The base plate of a small robot's gripper carries its servo and all fixed pivots, and bolts to the forearm.

- Datum: the middle of the wrist face, on the plate's underside; y runs toward the fingers.
- Wrist: one M3 screw 7 mm above the datum. A separate angle, 20 mm wide, takes a second screw 7 mm below it, and is bolted under the plate at x = ±5, y = 7.5.
- Servo: hung below on four spacers with 4.35 mm spigots, at x = 0.25 and 49.75, y = 21.5 and 31.5.
- The servo's shaft is at x = 14.9, y = 26.5. Its 9 mm horn hub passes through the plate, and the horn's disc turns 2.4 mm above the underside.
- A geared crank turns on a fixed M3 post at x = −14.9, y = 26.5.
- Two 4.95 mm bushes turn in the plate at x = ±5.25, y = 47.5.
- Load: 50 g held 111 mm from the wrist.
- 800 a year.

With the horn's disc 2.4 mm above the underside, the plate can be 2 mm thick and still clear it by 0.4 mm. I cut it by laser from 2 mm 6061-T4 and leave it bare.

The wrist end is bent up into half of a round flange of 12 mm radius. The separate angle makes the other half, so the forearm's two screws sit on either side of the plate and resist its tipping.

The outline follows the pivots. A body tapers toward the guide bushes, and an arm 18 mm wide runs out to x = 54 for the far spacers, leaving about 2 mm outside their holes.

An 11 mm hole clears the 9 mm hub by 1 mm all round, and a 9 mm slot runs on from it. The spacer holes are reamed to 4.4 mm because they set the distance between the gears. The guide holes are reamed to 5 mm, for 0.05 mm of running play.

The model, in FreeCAD:

```python
"""Claw base."""

import math

import FreeCAD as App
import Part
from FreeCAD import Vector

T = 2
BEND_R = 2
CORNER = T + BEND_R  # a bend ends this far from the outer face
PATTERN_R = 7
M3_HOLE = 3.2
M4_HOLE = 4.4
SERVO_OFF = 10.1  # output axis from the middle of the case
EAR_X = 24.75
EAR_Y = 5
EAR_HOLES = [(x - SERVO_OFF, y) for x in (-EAR_X, EAR_X) for y in (-EAR_Y, EAR_Y)]
ROUND = 3
GEAR_X = 14.9
GEAR_Y = 26.5
GUIDE_X = 5.25
GUIDE_Y = 47.5
WRIST_W = 20
WRIST_R = 12
WRIST_SCREWS = [(-5, 7.5), (5, 7.5)]
BASE_SIDE = [(WRIST_W / 2, 8), (21, 21), (21, 31), (8.5, 52.5)]
BASE_ARM = (54, 18)  # its end, and its width
BASE_WINDOW = (45.5, 9)
BASE_KEYHOLE = 11
BASE_HOLES = [(15, 4), (40, 8)]  # y, diameter
SPACER_SEATS = [(GEAR_X - x, GEAR_Y + y) for x, y in EAR_HOLES]
PIVOT_HOLE = 5
BUSH_BORE = 3.1


def upright_edges(shape):
    """The edges that run from the bottom to the top of a flat plate."""
    return [e for e in shape.Edges if e.BoundBox.ZLength > shape.BoundBox.ZLength / 2]


def rounded_box(length, width, height, radius, corner):
    """A box with its upright edges rounded."""
    box = Part.makeBox(length, width, height, corner)
    return box.makeFillet(radius, upright_edges(box))


def drill(x, y, diameter):
    """Cutter for a hole through the plate."""
    return Part.makeCylinder(diameter / 2, 3 * T, Vector(x, y, -T))


def wrist_plate(plate):
    """That plate with half of the wrist's round flange bent up at y = 0."""
    x = -WRIST_W / 2
    top = WRIST_R + T  # the round trims it
    outer = CORNER * (1 - math.sqrt(0.5))
    inner = CORNER - BEND_R * math.sqrt(0.5)
    section = Part.Wire([
        Part.Arc(Vector(x, CORNER, 0), Vector(x, outer, outer), Vector(x, 0, CORNER)).toShape(),
        Part.LineSegment(Vector(x, 0, CORNER), Vector(x, 0, top)).toShape(),
        Part.LineSegment(Vector(x, 0, top), Vector(x, T, top)).toShape(),
        Part.LineSegment(Vector(x, T, top), Vector(x, T, CORNER)).toShape(),
        Part.Arc(Vector(x, T, CORNER), Vector(x, inner, inner), Vector(x, CORNER, T)).toShape(),
        Part.LineSegment(Vector(x, CORNER, T), Vector(x, CORNER, 0)).toShape(),
    ])
    flange = Part.Face(section).extrude(Vector(WRIST_W, 0, 0))
    flange = flange.common(Part.makeCylinder(WRIST_R, 3 * CORNER, Vector(0, -CORNER, 0), Vector(0, 1, 0)))
    flange = flange.cut(Part.makeCylinder(M3_HOLE / 2, 3 * T, Vector(0, -T, PATTERN_R), Vector(0, 1, 0)))
    screws = [drill(x, y, M3_HOLE) for x, y in WRIST_SCREWS]
    return plate.cut(screws).fuse(flange).removeSplitter()


side = [(WRIST_W / 2, CORNER), *BASE_SIDE]
outline = [Vector(x, y, 0) for x, y in side] + [Vector(-x, y, 0) for x, y in reversed(side)]
plan = Part.Face(Part.makePolygon(outline + outline[:1])).extrude(Vector(0, 0, T))
plan = plan.makeFillet(ROUND, [e for e in upright_edges(plan) if e.CenterOfMass.y > CORNER + 1])
arm = rounded_box(BASE_ARM[0], BASE_ARM[1], T, ROUND, Vector(0, GEAR_Y - BASE_ARM[1] / 2, 0))
plan = plan.fuse(arm).removeSplitter()

window = rounded_box(
    BASE_WINDOW[0] - GEAR_X, BASE_WINDOW[1], 3 * T, 1, Vector(GEAR_X, GEAR_Y - BASE_WINDOW[1] / 2, -T)
)
plan = plan.cut(drill(GEAR_X, GEAR_Y, BASE_KEYHOLE).fuse(window))
holes = [drill(x, y, M4_HOLE) for x, y in SPACER_SEATS]
holes.append(drill(-GEAR_X, GEAR_Y, BUSH_BORE))
holes += [drill(x, GUIDE_Y, PIVOT_HOLE) for x in (-GUIDE_X, GUIDE_X)]
holes += [drill(0, y, d) for y, d in BASE_HOLES]
plan = plan.cut(holes)

result = wrist_plate(plan)
Part.show(result)
```
